Design the grip for a small scriber that stows in the head of a combination square. It must hold by itself in a shaken tool bag, yet pull out with two fingers.

Take the end face of the head as datum. The socket there is 5 mm across and 9 mm deep, with a 5.6 mm countersunk mouth; a 4.8 mm hole continues below. The grip must stop on the end face, so that the point never reaches the hole's bottom. Its axis is 5.5 mm behind a working face, which it must not reach. It may stand up to 15 mm out.

The steel pin is 2 mm thick, with a head 3 mm across and 1 mm high. The top of that head lies 7 mm outside the datum and the point 25 mm inside. The pin must never work loose. Expect damp, dust and 60,000 a year.

Holding and releasing thousands of times calls for a springy, slippery plastic, so the knob is black acetal, moulded straight over the pin's head. The head locks the pin in, with 3 mm of plastic above it.

The grip is 7 mm across and 10 mm high, with 18 ribs drafted by 1°. Its edge stays 2 mm behind the working face, and its shoulder seats on the head as the stop.

Below the shoulder, a 7 mm stem is split by a 1.2 mm slit into two prongs. A 5.2 mm bead near their ends is squeezed in 0.1 mm a side by the 5 mm socket. I estimate about 2 N of hold, to be tested; the scriber weighs only a gram or two. The stem is hollow, 3.3 mm at its tip, so the prongs can bend without touching the pin. Their roots are rounded by 0.25 mm, and the bead is low enough to strip from the mould.

The model, in CadQuery:

```python
"""Scriber knob. Moulded over the pin's head. The shoulder is at z = 0, and the split stem points to -Z, with a bead near its end."""

from math import cos, degrees, radians, sin, tan
import cadquery as cq

KNURL_DEPTH = 0.3
KNOB_D, KNOB_L, KNOB_R, KNOB_RIBS, KNOB_DRAFT = 7, 10, 1.2, 18, 1
STEM_D, STEM_BORE, STEM_L, STEM_R, SLIT_W = 4.85, 3.3, 7, 0.25, 1.2  # split into two spring prongs
BEAD_D, BEAD_L, BEAD_RAMP, STEM_TIP = 5.2, 0.8, 0.8, 4.6  # drawn free; the socket springs the prongs in
PIN_D, PIN_GRIP = 2, 7
PIN_HEAD_D, PIN_HEAD_L, PIN_HEAD_R = 3, 1, 0.3  # anchors the pin in its knob


def knurl(d, ribs):
    """The outline of a straight knurl: flat crests with vee grooves between them."""
    pitch, half = 360 / ribs, degrees(KNURL_DEPTH / (d / 2))
    return [(r * cos(radians(n * pitch + turn)), r * sin(radians(n * pitch + turn)))
            for n in range(ribs) for r, turn in ((d / 2, -half), (d / 2 - KNURL_DEPTH, 0), (d / 2, half))]


def grip(d, length, ribs, taper=0):
    """A ribbed prism that stands on z = 0."""
    return (
        cq.Workplane("XY")
        .polyline(knurl(d, ribs)).close()
        .workplane(offset=length)
        .polyline(knurl(d - 2 * length * tan(radians(taper)), ribs)).close()
        .loft(ruled=True)
    )


bead = BEAD_RAMP - STEM_L
draft = STEM_L * tan(radians(KNOB_DRAFT))

stem = (
    cq.Workplane("XZ")
    .polyline([(STEM_BORE / 2 - draft, 0), (STEM_BORE / 2, -STEM_L), (STEM_TIP / 2, -STEM_L), (BEAD_D / 2, bead),
               (BEAD_D / 2, bead + BEAD_L), (STEM_D / 2, bead + BEAD_L + BEAD_RAMP), (STEM_D / 2, 0)])
    .close()
    .revolve(360, (0, 0, 0), (0, 1, 0))
)
slit = (
    cq.Workplane("YZ")
    .polyline([(-SLIT_W / 2, 0), (SLIT_W / 2, 0), (SLIT_W / 2 + draft, -STEM_L), (-SLIT_W / 2 - draft, -STEM_L)])
    .close()
    .extrude(KNOB_D, both=True)
)
pin = (
    cq.Workplane("XY", origin=(0, 0, PIN_GRIP - PIN_HEAD_L))
    .circle(PIN_HEAD_D / 2).extrude(PIN_HEAD_L)
    .edges("%CIRCLE").fillet(PIN_HEAD_R)
    .union(cq.Workplane("XY").circle(PIN_D / 2).extrude(PIN_GRIP - PIN_HEAD_L))
)

result = (
    cq.Workplane("XY")
    .circle(KNOB_D / 2).extrude(KNOB_L)
    .edges(">Z").fillet(KNOB_R)
    .intersect(grip(KNOB_D, KNOB_L, KNOB_RIBS, KNOB_DRAFT))
    .union(stem.cut(slit))
    # the roots of the prongs, the only edges centred this near the origin
    .edges().filter(lambda e: e.Center().Length < STEM_D / 2).fillet(STEM_R)
    .cut(pin)
)
```
